Outer side wall of one locker compartment, the same for left and right; 1,200 a year.

Datum: inner face at mid-depth on the lower deck; x outward, y to the rear, z up.
- Front and rear sheets at y = ±195, welded on; fixture pins at x = 17, z = 22 and 342.
- Decks at z = 0 and 364. M4 screws go down into the lower deck at (12.5, ±110), and come down from the upper deck at (12.5, ±140). A straight driver must reach them from above. Under an upper-tier wall, the heads of the lower tier's screws stand on the deck at (12.5, ±140), 7.6 mm across and 2.2 mm high.
- An upright, 20 x 16 mm, stands behind the front sheet at x = 7 to 27. Its hinge screws go in from the rear at x = 17, z = 49, 65, 299 and 315.
- Shelf's side flange spot welded on inside, at z = 145 to 167; fixture pins at y = ±150, z = 154.
- Lamp leads pass at y = 0, z = 132 and 295, then run upward outside.
- The outer skin's lip begins at x = 31.

The inside must be smooth. The wall bears about 150 N from the deck above and half of a 20 kg shelf load.

The compartment wants a smooth inside and every neighbour wants a flange, so the wall is a pan with all four flanges turned outward. It is laser cut and folded from 1.5 mm 5052-H32, which folds and spot welds well, and is coated with its box.

Front and rear flanges are 27 mm deep, short of the skin's lip; those at the decks are 21 mm. The deck flanges stop 21 mm from each end to let the upright through.

The screws decide the holes. The lower flange has 4.5 mm holes for its own screws, and the upper flange 9 mm holes right above them for the driver. The upper deck's screws go into clinch nuts; right below these, 9 mm holes in the lower flange clear the screw heads of the tier underneath. In the front and rear flanges, 9 mm holes in line pass the hinge screws and their driver.

A notch at mid-depth in both deck flanges leaves a channel for the lamp leads. Two 5 mm holes hang the box for coating and are plugged later. Because the holes are symmetrical front to rear, one wall turned about serves the other side.

CAD program (CadQuery, mm):

```python
"""Bay wall. The right wall, with its inner face at x = 0; turned about, the left one."""

from math import sqrt
import cadquery as cq

SHEET = 1.5
SIDES = (-1, 1)
CLEAR = {3: 3.4, 4: 4.5, 5: 5.5, 6: 6.6, 8: 9, 10: 11}
CLINCH_HOLE = 5.4
ACCESS_HOLE = 9
PILOT_HOLE = 3.2
TIER_H = 364
BAY_D = 390
BAY_W = 181
WALL_FLANGE = 27
DECK_FLANGE = 21
SHELF_H = 167
SHELF_PILOT_Y = 150
SHELF_PILOT_DROP = 13
WALL_PILOT_Z = (22, TIER_H - 22)
WALL_PLUG_Y, WALL_PLUG_Z, WALL_PLUG_D = 160, 260, 5
FLANGE_X, FLANGE_SCREW_Y, FOOT_SCREW_Y, LEAD_SLOT = 193.5, 140, 110, (8, 42, 3)
FRONT_BAR = (20, 16)
FRONT_BAR_X = 198
LAMP_Z = (132, 295)
LAMP_HOLE = 12
HINGE_Z = 125
FORK_SCREW_Z = 8
RIGHT = (1, 0, 0)


def discs(points, d, depth, plane="XY", offset=0, both=False):
    return cq.Workplane(plane).workplane(offset=offset).pushPoints(points).circle(d / 2).extrude(depth, both=both)


def flange(heel, out, up, height, length, t=SHEET):
    """A flange whose outer heel is at heel, with its length centred there."""
    normal = cq.Vector(*out).cross(cq.Vector(*up))
    k = sqrt(0.5)
    return (
        cq.Workplane(cq.Plane(heel, out, normal))
        .moveTo(-2 * t, 0)
        .threePointArc((2 * t * (k - 1), 2 * t * (1 - k)), (0, 2 * t))
        .lineTo(0, height)
        .lineTo(-t, height)
        .lineTo(-t, 2 * t)
        .threePointArc((t * (k - 2), t * (2 - k)), (-2 * t, t))
        .close()
        .extrude(length / 2, both=True)
    )


FORK_SCREW_HEIGHTS = [TIER_H / 2 + h * HINGE_Z + s * FORK_SCREW_Z for h in SIDES for s in SIDES]
SHELF_PILOTS = [(s * SHELF_PILOT_Y, SHELF_H - SHELF_PILOT_DROP) for s in SIDES]

part = cq.Workplane("YZ").center(0, TIER_H / 2).rect(BAY_D - 4 * SHEET, TIER_H - 4 * SHEET).extrude(SHEET)
for s in SIDES:
    part = part.union(flange((0, s * BAY_D / 2, TIER_H / 2), (0, s, 0), RIGHT, WALL_FLANGE, TIER_H - 4 * SHEET))
    part = part.union(flange((0, 0, TIER_H / 2 * (1 + s)), (0, 0, s), RIGHT, DECK_FLANGE, BAY_D - 4 * SHEET))

corners = [(DECK_FLANGE, y * BAY_D / 2, TIER_H / 2 * (1 + s)) for s in SIDES for y in SIDES]
part = part.cut(
    cq.Workplane("XY")
    .pushPoints(corners)
    .box(2 * DECK_FLANGE - 4 * SHEET, 2 * FRONT_BAR[1] + 10, 2 * (SHEET + 0.5))
)

nuts, feet = [[(FLANGE_X - BAY_W, s * y) for s in SIDES] for y in (FLANGE_SCREW_Y, FOOT_SCREW_Y)]
lead_slot = (
    cq.Workplane("XY", origin=(FLANGE_X - BAY_W + LEAD_SLOT[0] / 2, 0, 0))
    .box(2 * LEAD_SLOT[0] + 4, LEAD_SLOT[1] + 5, TIER_H, centered=(True, True, False))
    .edges("|Z")
    .fillet(LEAD_SLOT[2])
)
part = (
    part.cut(discs(feet, CLEAR[4], SHEET))
    .cut(discs(nuts, ACCESS_HOLE, SHEET))
    .cut(discs(nuts, CLINCH_HOLE, -SHEET, offset=TIER_H))
    .cut(discs(feet, ACCESS_HOLE, -SHEET, offset=TIER_H))
    .cut(lead_slot)
    .cut(discs([(FRONT_BAR_X - BAY_W, z) for z in FORK_SCREW_HEIGHTS], ACCESS_HOLE, BAY_D, "XZ", both=True))
    .cut(discs([(FRONT_BAR_X - BAY_W, z) for z in WALL_PILOT_Z], PILOT_HOLE, BAY_D, "XZ", both=True))
    .cut(discs(SHELF_PILOTS, PILOT_HOLE, SHEET, "YZ"))
    .cut(discs([(s * WALL_PLUG_Y, WALL_PLUG_Z) for s in SIDES], WALL_PLUG_D, SHEET, "YZ"))
    .cut(discs([(0, z) for z in LAMP_Z], LAMP_HOLE, SHEET, "YZ"))
)

result = part
```
